One small pin has to serve three places in each arm of a drone, 4,500 a year in all. Measure radii from the arm's axis. In the hull's socket it sits in a Ø3.98 hole through aluminium from radius 25.85 to 22, and must reach further in to engage a 4.06 mm slot whose floor is at radius 19.6 and whose edge is at 21.98. A plastic wall with a Ø6.05 hole covers it, out to radius 28. At the arm's ends it locks a carbon tube, drilled Ø6.05, to the part inside: aluminium from radius 22.2 with a Ø3.98 hole, or plastic from radius 13.4 with a Ø4.04 hole. The tube's outside is at 23.75 and 15.6 there, and nothing may stand more than 0.3 proud. Inside the plastic run power cables, out to radius 5.9. The arm is twisted by up to 10 N m. It lives in rain.

Every place has a large hole over a small one, so the pin has a head: 6 mm across and 1.6 mm high on a 4 mm shank. The head fills the hole in the outer wall and the shank holds in the inner one: by its press fit in aluminium, and by epoxy in plastic, where it has 0.04 mm of play. At 1.6 mm the middle of the flat head is level with the tube at its thick end, where the rim stands 0.2 mm proud; elsewhere it stays below the surface.

The shank is 5.7 mm long. In the socket its tip comes to radius 20.15, which gives 1.8 mm of engagement in the slot, 1.3 mm of it at full diameter, and stays 0.55 mm off the floor. In the plastic the tip comes through the wall to radius 7.7, which is 1.8 mm from the cables as laid. They hang loose in the arm and can swing against the tip, whose edge would wear through their insulation, so they must have a braided sleeve where they pass the pins. Twisting by 10 N m at radius 21 puts 480 N on it, or 38 MPa in shear over 12.6 mm².

Stainless 303 cuts freely and stands up to rain. The pin is turned complete from bar in one chucking and parted off, which suits thousands a year. A 0.5 mm lead at the tip starts it in its press fit.

The model, in CadQuery:

```python
"""Key pin. The origin is under the head, on the pin's axis; z points out of the arm."""

import cadquery as cq

KEY_D = 4
KEY_L = 5.7
KEY_HEAD = (6, 1.6)


def turned(*points):
    """A round piece from its half section, as (radius, height) corners."""
    return cq.Workplane("XZ").polyline(points).close().revolve(360, (0, 0), (0, 1))


KEY_PIN = [(KEY_D / 2 - 0.3, -KEY_L), (KEY_D / 2, 0.5 - KEY_L), (KEY_D / 2, 0), (KEY_HEAD[0] / 2, 0), (KEY_HEAD[0] / 2, KEY_HEAD[1])]

result = turned((0, -KEY_L), *KEY_PIN, (0, KEY_HEAD[1]))
```
